The foot of a robot arm has a cable hollow that is open from below, and this part closes it against dust and splashes. Measured from the foot's underside, which stands on a flat steel plate, there is a round recess 120.4 mm across and 4 mm deep. Its floor has six M3 threads on a 113 mm circle, one at 0° and then every 60°. A soft sealing ring, 101.4 to 107.6 mm across, stands 0.5 mm proud of that floor and must be pressed flush. Nothing may touch the stand. The part carries no load but the push of the seal, and 800 are needed a year.

With only the seal to press down, a flat disc is enough. I cut it by laser from 1.52 mm aluminium 5052, which stands splashes without paint.

The disc is 120 mm across, so it drops into the recess with 0.2 mm to spare all round. It rests on the recess floor, metal on metal, and so the floor sets how far the seal is squeezed.

Six 3.4 mm holes match the threads. They lie outside the sealing ring, so a leak past a screw doesn't reach the hollow. M3 button heads are 1.65 mm high, which leaves 4 − 1.52 − 1.65 = 0.8 mm between them and the stand.

The model, in build123d:

```python
"""Bottom plate. Its z counts from its own underside, 2.48 mm above the foot's."""

from build123d import *

CLEARANCE = {2.5: 2.9, 3: 3.4, 4: 4.5, 5: 5.5, 6: 6.6}


def spaced(count, first=0):
    return [first + 360 * k / count for k in range(count)]


FOOT_PLATE_R = 60
FOOT_PLATE_THICKNESS = 1.52
FOOT_PLATE_SCREW_R, FOOT_PLATE_ANGLES = 56.5, spaced(6)

with BuildPart() as plate:
    with BuildSketch():
        Circle(FOOT_PLATE_R)
        with PolarLocations(FOOT_PLATE_SCREW_R, len(FOOT_PLATE_ANGLES), FOOT_PLATE_ANGLES[0]):
            Circle(CLEARANCE[3] / 2, mode=Mode.SUBTRACT)
    extrude(amount=FOOT_PLATE_THICKNESS)

result = plate.part
```
